Design the diagonal strut that carries load from a pipe stand's upright tube out to one of its five legs.

Heights count from the top of the leg, distances from the tube's axis.
- The tube is 42.4 mm outside and rises to 376 mm. Five struts meet it at the same level, 72° apart.
- The leg is 25.4 mm wide. Its top is level, and flat but for its long edges, which are rounded to 6 mm. A caster socket begins at 333 mm.
- A 10 mm vent hole in the leg's top, at 283 mm, must open into the strut if the strut is hollow.
- The leg pushes up on the strut's foot with up to 7.9 kN.
- Both ends are fixed for good. The stand works indoors.
- Quantity: 5,000 a year.

At 45° the 7.9 kN at the foot becomes 11 kN along the strut. The strut then meets the tube about 260 mm above the leg, well below the tube's top.

I choose 25.4 mm square S355 tube with a 3 mm wall. It matches the leg's width, so the side walls stand over the leg's own. The stress is 11,150 / 246 = 45 MPa, and at 375 mm long the strut is too stocky to buckle.

Both ends are mitred on the saw at 45°. The lower cut sits on the flat of the leg's top, 13.4 mm wide, with the strut's hollow over the vent hole. Under the strut's side walls the leg's rounded edges fall away, by 0.8 mm at the hollow and 6 mm at the outside, and the weld must fill these two grooves. The upper cut is upright, 18 mm from the axis, and a saddle is then milled into it to fit the round tube. Stopping at 18 mm blunts the saddle's tips. Full tips would run into the neighbouring struts, whose sides meet at 17.5 mm.

The model, in FreeCAD:

```python
"""Brace. Along -x from the middle of its foot."""

import FreeCAD as App
import Part
from FreeCAD import Vector
from math import cos, radians

INCH = 25.4
TUBE_D = 42.4
LEG_R = 6
LEG_WALL = 3  # legs and braces
SADDLE_IN = 18
BRACE_W, BRACE_SLOPE, BRACE_FOOT = INCH, 45, 283  # foot: where its axis meets the leg's top
BRACE_L = (BRACE_FOOT - SADDLE_IN) / cos(radians(BRACE_SLOPE))


def bar(width, radius):
    length = BRACE_L + 2 * BRACE_W
    box = Part.makeBox(length, width, width, Vector(BRACE_W - length, -width / 2, -width / 2))
    long_edges = [e for e in box.Edges if e.BoundBox.XLength > length / 2]
    return box.makeFillet(radius, long_edges)


def mitre(shape):
    return shape.rotated(Vector(0, 0, 0), Vector(0, 1, 0), -BRACE_SLOPE)


# Between the mitred foot and the end at the post
span = mitre(
    Part.makeBox(
        BRACE_FOOT - SADDLE_IN + BRACE_W,
        2 * BRACE_W,
        BRACE_L,
        Vector(SADDLE_IN - BRACE_FOOT, -BRACE_W, 0),
    )
)
post = mitre(Part.makeCylinder(TUBE_D / 2, BRACE_L, Vector(-BRACE_FOOT, 0, 0)))

brace = (
    bar(BRACE_W, LEG_R)
    .cut(bar(BRACE_W - 2 * LEG_WALL, LEG_R - LEG_WALL))
    .common(span)
    .cut(post)
)

result = brace
Part.show(result)
```
